On top of a robot, a rectangular power connector is screwed to a thin aluminium plate, 3 mm thick. Rinse water can stand there, so the joint under the connector's flange must be tight.

From the connector's centre: the flange is 113 × 43 mm with 4 mm corners. The cut-out in the plate is 86 × 35 mm, and the connector's rear body fills it to within half a millimetre a side. Four M4 screws go into the plate at ±51.5 and ±16 mm, so the long sides have no screw for 103 mm.

The joint is static and rarely opened. Requirement: 120 a year.

The long sides are the problem: 103 mm between screws, on a 3 mm plate, with a rim only 4 mm wide. Solid rubber would need enough pressure to bow the plate between the screws, and would leak there. Soft closed-cell foam seals at a much lower pressure.

I use 3 mm foam, squeezed to 2 mm. That third of its thickness leaves some to follow a plate that isn't quite flat.

The outline matches the flange, 113 × 43 mm, and the opening matches the plate's cut-out, 86 × 35 mm, so the whole rim seals. Screw holes are 4.2 mm. They leave 2.9 mm of foam at the ends, 3.4 mm at the long edges and 6.4 mm toward the opening.

Laser cutting makes such a narrow frame cleanly, with no tool to pay for.

The model, in build123d:

```python
"""Socket gasket."""

from build123d import *

def corners(x, y, about=(0, 0)):
    return [(about[0] + a * x, about[1] + b * y) for a, b in ((-1, -1), (1, -1), (1, 1), (-1, 1))]


FOAM_T = 3
POWER_FLANGE = (113, 43, 4)
POWER_CUTOUT = (86, 35)
POWER_HOLES = corners(51.5, 16)
CUT = Mode.SUBTRACT

with BuildPart() as gasket:
    with BuildSketch():
        RectangleRounded(*POWER_FLANGE)
        Rectangle(*POWER_CUTOUT, mode=CUT)
        with Locations(POWER_HOLES):
            Circle(4.2 / 2, mode=CUT)
    extrude(amount=FOAM_T)

result = gasket.part
```
